Please design the insulation between the copper and the steel in the slots of a small induction motor. The wires stand at up to 230 V against the earthed core.

All radii are from the motor's axis. The core is 60 mm long and has 24 straight slots, each with a round floor of 3.1 mm radius centred at radius 36 mm. From there two flat sides, 15° apart, close in to a flat inner end at radius 26 mm, where the slot is 3.6 mm wide. A 2 mm mouth opens from that end to the bore.

The liner goes in endwise before the coils. Each slot then takes 230 copper wires of 0.375 mm, and a separate film strip closes the mouth. The winding heads begin 3 mm beyond each end of the core. Everything is varnished, then runs in mineral oil; a switch cuts the motor off at 130 °C. With one liner to a slot, 20,000 motors a year take 480,000.

Every square millimetre of insulation is lost to copper, so the liner is thin: polyester film of 0.25 mm. At 230 V it sees 230 / 0.25 = 0.9 kV/mm, far below what the film withstands, and it bears the oil and 130 °C.

It is a plain strip, about 29 x 65 mm, cut on a steel-rule die and bent hot to a U. At 480,000 a year, one thickness and a straight outline keep it cheap. The bend follows the slot's round floor at 3.1 mm radius, so no room is lost behind it. It takes 29 x 0.25 = 7 mm² of the slot's 64 mm².

The legs run 9.4 mm along the flat sides and stop 0.3 mm short of the slot's inner end, so their edges don't butt against the steel and buckle.

At 65 mm long, the liner stands out 2.5 mm at each end. The wires therefore cross the core's sharp edges on film, and 0.5 mm remains before the winding heads.

The model, in build123d:

```python
"""Slot liner."""

from math import copysign, cos, radians, sin
from build123d import *

STACK = 60
SLOTS = 24
SLOT_AT = 36
SLOT_R = 3.1
LINER_T = 0.25
LINER_OUT = 2.5
LINER_LEG = 9.4
SLOT_LEAN = 180 / SLOTS


def polar(radius, angle):
    return radius * cos(radians(angle)), radius * sin(radians(angle))


def slot_side(at, r, further=0):
    """Where a slot's side touches a circle on its middle line, or a point further along that side."""
    (x, y), (dx, dy) = polar(r, 90 + SLOT_LEAN), polar(further, SLOT_LEAN)
    return at + x + dx, y + dy


def mirrored(point):
    return point[0], -point[1]


at = SLOT_AT
r = SLOT_R
leg = -LINER_LEG

with BuildPart() as film:
    with BuildSketch():
        with BuildLine():
            side = [slot_side(at, r), slot_side(at, r, leg), slot_side(at, r - LINER_T, leg), slot_side(at, r - LINER_T)]
            Polyline(side)
            Polyline([mirrored(point) for point in side])
            for point, radius in ((side[0], r), (side[-1], r - LINER_T)):
                ThreePointArc(point, (at - copysign(radius, leg), 0), mirrored(point))
        make_face()
    extrude(amount=STACK / 2 + LINER_OUT, both=True)

result = film.part
```
